- Gives two carbon leaf springs the shape of a foot, so that they fill a shoe.
- Datum: the floor, and the shin's axis.
- The shoe is size 43. Its insole lies 16 mm up under the toes and 26 mm under the heel, and the room inside is about 86 mm wide and 264 mm long. A thin sock goes between.
- The sole leaf is 40 mm wide and 5 mm thick. Its underside runs from 20 mm up, 152 mm ahead, to 30 mm up, 48 mm behind.
- The forefoot leaf is 44 mm wide. Its tip lies 168 mm ahead, with its underside 25 mm up.
- A soft ankle cuff takes over at 77 mm height.
- Both leaves flex at every step, and the shell must not creep on them.
- Dealers pull it off to inspect the leaves.
- 150 a year.

Nothing here should stiffen the springs, so the shell is a thin skin: 2.8 mm of rubber. It is pressed round a last and peeled off, which allows a hollow with undercuts and a narrow opening. It is about 84 mm wide and 260 mm long.

Three features inside hold it on the leaves. At the heel a lip reaches 7 mm over the sole leaf's end, and the leaf snaps in under it. Near the toes a 2.8 mm rib crosses over the forefoot leaf, 15 mm behind its tip, and comes down beside it on both sides, so the shell cannot twist. With these two alone the shell could still creep backward: the rib slides along its leaf, and after 7 mm the lip is off the sole leaf's end. So the floor has a block against the sole leaf's front end, reaching forward from 152 mm ahead: 40 mm wide, 10 mm long and 4 mm high, which stays 1 mm under the forefoot leaf. To free the lip, the dealer stretches the shell's heel back by 7 mm, 3.5% of the sole leaf's 200 mm. The floor of the hollow follows the insole's line, so the sole leaf rests on it at toe and heel. The top is cut level at 77 mm, where the cuff begins.

The model, in CadQuery:

```python
"""Foot shell."""

from math import copysign, cos, degrees, hypot, radians, sin
import cadquery as cq

THROUGH = 400


def polar(length, angle, start=(0, 0)):
    return (start[0] + length * cos(radians(angle)), start[1] + length * sin(radians(angle)))


ANKLE_Z = 88
FOOT = [(12, -34, 34, -190, 54, 2.8, 0.2), (20, -39, 39, -198, 61, 2.8, 0.2), (29, -40, 40, -196, 63, 2.8, 0.2), (38, -39, 39, -168, 64, 2.8, 0.17), (47, -38, 38, -125, 63, 2.8, 0.12),
        (60, -36, 36, -90, 59, 2.7, 0.06), (76, -33, 33, -58, 52, 2.5, 0), (92, -31.5, 31.5, -42, 44, 2.3, 0), (110, -30.5, 30.5, -35, 37, 2.1, 0), (150, -28, 28, -29, 30, 2, 0),
        (190, -27.5, 27.5, -27.5, 27.5, 2, 0), (228, -27.5, 27.5, -27.5, 27.5, 2, 0)]
SHELL_WALL = 2.8
SHELL_TOP = 77
SOCK_T = 1.2
TOE_RIB, HEEL_CATCH = 15, 7  # behind the forefoot spring's tip; over the heel spring's end
HEEL_STOP = (40, 10, 4)  # width, length and height of the block against the heel spring's front end
INSOLE = [(-230, 16, 0), (-105, 16, 150), (5, 26, 150), (90, 26, 0)]  # 10 mm heel
DOME_H = 6.2
PYRAMID_SHIM = 0.3  # under the ankle coupling that carries the leaves
PYRAMID_SEAT = DOME_H + PYRAMID_SHIM
FOOT_BLOCK_T = 16
FORE_T, FORE_TIP, FORE_W = 10, 4.5, 44
FORE_START = (30, ANKLE_Z - PYRAMID_SEAT - FOOT_BLOCK_T - FORE_T / 2)
FORE_RUN = [(48, 70, 24), (43, 70, -24), (50, 0, 0)]  # straight, inner radius, angle
HEEL_T = 5
HEEL_START = -152
HEEL_RUN = [(38, 120, 7), (67, 120, -7), (66, 0, 0)]


def across(corners, width=THROUGH):
    """Extrudes a side view evenly about the middle plane."""
    return cq.Workplane("YZ", origin=(-width / 2, 0, 0)).polyline(corners).close().extrude(width)


def eased(rows, marks, where):
    """The row at a place between the marks, on curves that pass through all rows and never overshoot them."""
    rates = [[(v - u) / (t - s) for u, v in zip(a, b)] for a, b, s, t in zip(rows, rows[1:], marks, marks[1:])]
    slopes = [rates[0], *([2 * p * q / (p + q) if p * q > 0 else 0 for p, q in zip(a, b)] for a, b in zip(rates, rates[1:])), rates[-1]]
    k = min(max(sum(m <= where for m in marks), 1), len(rows) - 1) - 1
    h = marks[k + 1] - marks[k]
    t = (where - marks[k]) / h
    return [(1 + 2 * t) * (1 - t) ** 2 * a + t * (1 - t) ** 2 * h * p + t * t * (3 - 2 * t) * b + t * t * (t - 1) * h * q for a, b, p, q in zip(rows[k], rows[k + 1], slopes[k], slopes[k + 1])]


def girth(z, x0, x1, y0, y1, fullness, egg=0.0, count=28):
    """Points round one row, from the back; fullness 2 is an ellipse, 4 nearly square."""
    points = []
    for k in range(count):
        u, v = polar(1, 97 + 360 * k / count)
        reach = (abs(u) ** fullness + abs(v) ** fullness) ** (-1 / fullness)
        points.append(cq.Vector((x0 + x1) / 2 + (x1 - x0) / 2 * u * reach * (1 - egg * v * reach), (y0 + y1) / 2 + (y1 - y0) / 2 * v * reach, z))
    return points


def sculpted(rows, grow=0.0, past=(0, 0), count=22):
    """A loft through the rows, grown square to its skin; past moves its lower and upper end outward."""
    marks = [0]
    for a, b in zip(rows, rows[1:]):
        marks.append(marks[-1] + hypot(b[0] - a[0], sum(abs(v - u) for u, v in zip(a[1:5], b[1:5])) / 3))
    grid = [girth(*eased(rows, marks, marks[-1] * i / (count - 1))) for i in range(count)]
    wires = []
    for i, ring in enumerate(grid):
        below, above = grid[max(i - 1, 0)], grid[min(i + 1, count - 1)]
        points = [p + (ring[(j + 1) % len(ring)] - ring[j - 1]).cross(above[j] - below[j]).normalized() * grow for j, p in enumerate(ring)]
        if i in (0, count - 1):
            level = sum(p.z for p in points) / len(points) + (past[1] if i else -past[0])
            points = [cq.Vector(p.x, p.y, level) for p in points]
        edge = cq.Edge.makeSpline(points, periodic=True, parameters=list(range(len(points) + 1)))
        wires.append(cq.Wire.assembleEdges([edge]))
    return cq.Workplane(obj=cq.Solid.makeLoft(wires))


def beyond(line, level, lift=0.0):
    """The block between a line (y, z, radius) in the side view and a height."""
    corners = [*[(y, z + lift) for y, z, _ in line], (line[-1][0], level), (line[0][0], level)]
    profile = cq.Sketch().polygon([*corners, corners[0]])
    for y, z, radius in line:
        if radius:
            profile = profile.reset().vertices(cq.selectors.NearestToPointSelector((y, z + lift, 0))).fillet(radius)
    return cq.Workplane("YZ", origin=(-THROUGH / 2, 0, 0)).placeSketch(profile.reset()).extrude(THROUGH)


def along_strip(run, thickness, start, way, length):
    """Place and heading on the middle line of a bent strip, so far from its start. run: straight, inner radius, angle (anticlockwise)."""
    for straight, radius, angle in run:
        start, length = polar(min(straight, length), way, start), max(length - straight, 0)
        if angle and length:
            r = copysign(radius + thickness / 2, angle)
            turn = copysign(min(abs(angle), degrees(length / abs(r))), angle)
            start, way, length = polar(r, way + turn - 90, polar(r, way + 90, start)), way + turn, max(length - r * radians(turn), 0)
    return start, way


def strip_length(run, thickness):
    return sum(straight + (radius + thickness / 2) * radians(abs(angle)) for straight, radius, angle in run)


def last(grow):
    """The shape of foot and ankle, standing on the sock's sole, grown all round."""
    return sculpted(FOOT, grow, past=(0, -grow), count=34).cut(beyond(INSOLE, -10, SOCK_T - grow))


def shell_room():
    """The shell's hollow, less the rib over the forefoot spring, the catch under which the heel spring snaps and the stop at its front end."""
    (end, heel), rib = HEEL, TOE[0] + TOE_RIB
    under, over, back = heel + HEEL_T / 2, heel + HEEL_T / 2 + SHELL_WALL, end + SHELL_WALL
    (front, middle), (width, length, height) = HEEL_FRONT, HEEL_STOP
    top = middle - HEEL_T / 2 + height
    catch = across([(end, 0), (back, 0), (back, over), (end - 2, over), (end - HEEL_CATCH, under + 1), (end - HEEL_CATCH, under), (end, under)], 100)
    stop = across([(front - length, 0), (front, 0), (front, top), (front - length, top)], width)
    saddle = [(FORE_W / 2, forefoot_top(FORE_L - TOE_RIB - SHELL_WALL)[1]), (FORE_W / 2, TOE[1] - FORE_T / 2), (50, TOE[1] - FORE_T / 2), (50, SHELL_TOP)]
    toe_rib = (
        cq.Workplane("XZ", origin=(0, rib, 0))
        .polyline([*saddle, *[(-x, z) for x, z in reversed(saddle)]])
        .close()
        .extrude(-SHELL_WALL)
    )
    return last(-SHELL_WALL).cut(catch).cut(stop).cut(toe_rib)


FORE_L = strip_length(FORE_RUN, FORE_T)
TOE = along_strip(FORE_RUN, FORE_T, FORE_START, 180, FORE_L)[0]
HEEL_FRONT = (HEEL_START, TOE[1] - (FORE_T + HEEL_T) / 2)
HEEL = along_strip(HEEL_RUN, HEEL_T, HEEL_FRONT, 0, strip_length(HEEL_RUN, HEEL_T))[0]


def forefoot_top(length):
    """The upper face, from which plies drop off between the adapter and the toe."""
    at, way = along_strip(FORE_RUN, FORE_T, FORE_START, 180, length)
    share = max(length - FORE_RUN[0][0], 0) / (FORE_L - FORE_RUN[0][0])
    return polar(FORE_T / 2 - share * (FORE_T - FORE_TIP), way - 90, at)


above_shell = cq.Workplane("XY", origin=(0, 0, SHELL_TOP)).rect(2 * THROUGH, 2 * THROUGH).extrude(THROUGH)
shell = last(0).cut(shell_room()).cut(above_shell)

result = shell
```
